- In the relief valve of a sealed battery cell, gas must lift a rubber cup at about 15 kPa, and the cup must then shut again. This part is what the cup shuts against, and it closes the valve's underside.
- Datum: the lower end face of the valve body, which is ABS and flat out to 28 mm diameter.
- Chamber in the body: 24 mm across at the end face, narrowing upward by 1° a side. Its roof is 14 mm above the datum.
- Rubber cup: 19 mm outside, 7 mm tall, floor 1 mm thick and facing down. It is to be squeezed by 1.2 mm between roof and sealing line, and then presses with about 0.58 N.
- The sealing line's height must hold to 0.08 mm. Gas may enter only inside it.
- The assembled valve passes an M30 x 2 neck, 27.8 mm inside the thread.
- Pressure from below: up to 23 kPa.
- Acid mist, -20 to +50 °C.
- 20,000 needed yearly.

The opening pressure fixes the sealing ring: 0.58 N at 0.015 MPa needs 38.5 mm², a circle 7 mm across. The ring tapers to a crest about 0.5 mm wide, so the cup presses on it with 0.58/(3.14 x 7 x 0.48) = 0.055 MPa, well above the gas. A flat ring as wide as its 2.3 mm base would get only 0.011 MPa, less than the gas it must hold.

The crest stands 8.2 mm above the shoulder, which leaves 14 - 8.2 = 5.8 mm for the 7 mm cup. The shoulder lands on the body's end face, so the cement's thickness does not alter that height. Gas at 23 kPa pushes it home with about 0.023 x 452 = 10 N.

I mould it in ABS, to be solvent-cemented to the body with 0.1 mm of gap round the plug. The foot is 27 mm across and passes the neck. The plug is hollow from below, which keeps the walls near 2 mm. Gas enters by a 4 mm hole inside the ring. The gate is at the foot, away from the crest.

The model, in FreeCAD:

```python
"""Valve seat. Heights count from the underside of the valve body's flange, 18 mm above the body's lower end face."""

import math

import FreeCAD as App
import Part
from FreeCAD import Vector

DRAFT = 1
CEMENT_GAP = 0.1
PLUG_D = 30
PLUG_L = 18
CHAMBER_D, ROOF_Z, VALVE_WALL = 24, -4, 2  # the roof backs the first turn of the thread
INLET_D = 4
SEAT_D = 7
RUBBER_H = 7
RUBBER_PRELOAD = 1.2  # it lifts at 15 kPa; each valve is tested to lie within 10 to 23
SEAT_H = 2.5
SEAT_W = 2.3
CREST_Z = ROOF_Z - RUBBER_H + RUBBER_PRELOAD


def lean(height, angle=DRAFT):
    return height * math.tan(math.radians(angle))


def section(*points):
    """Half section of a round feature, from (radius, height) corners."""
    corners = [Vector(r, 0, z) for r, z in points]
    return Part.Face(Part.makePolygon(corners + corners[:1]))


def cone(d, z0, z1, angle=DRAFT):
    """Boss or bore that is d across at z0 and narrows toward z1, above it."""
    return Part.makeCone(d / 2, d / 2 - lean(z1 - z0, angle), z1 - z0, Vector(0, 0, z0))


deck, foot = CREST_Z - SEAT_H, -PLUG_L - VALVE_WALL
seat = cone(PLUG_D - 3, foot, -PLUG_L)
seat = seat.fuse(cone(CHAMBER_D - 2 * CEMENT_GAP, -PLUG_L, deck))
seat = seat.cut(cone(CHAMBER_D - 2 * VALVE_WALL, foot, deck - VALVE_WALL))

inner, outer = (SEAT_D - SEAT_W) / 2, (SEAT_D + SEAT_W) / 2
slope = lean(SEAT_H, 90 - 70)
crest = section((inner, deck), (outer, deck), (outer - slope, CREST_Z), (inner + slope, CREST_Z))
seat = seat.fuse(crest.revolve(Vector(0, 0, 0), Vector(0, 0, 1), 360))
seat = seat.cut(Part.makeCylinder(INLET_D / 2, CREST_Z - foot, Vector(0, 0, foot)))

result = seat.removeSplitter()
Part.show(result)
```
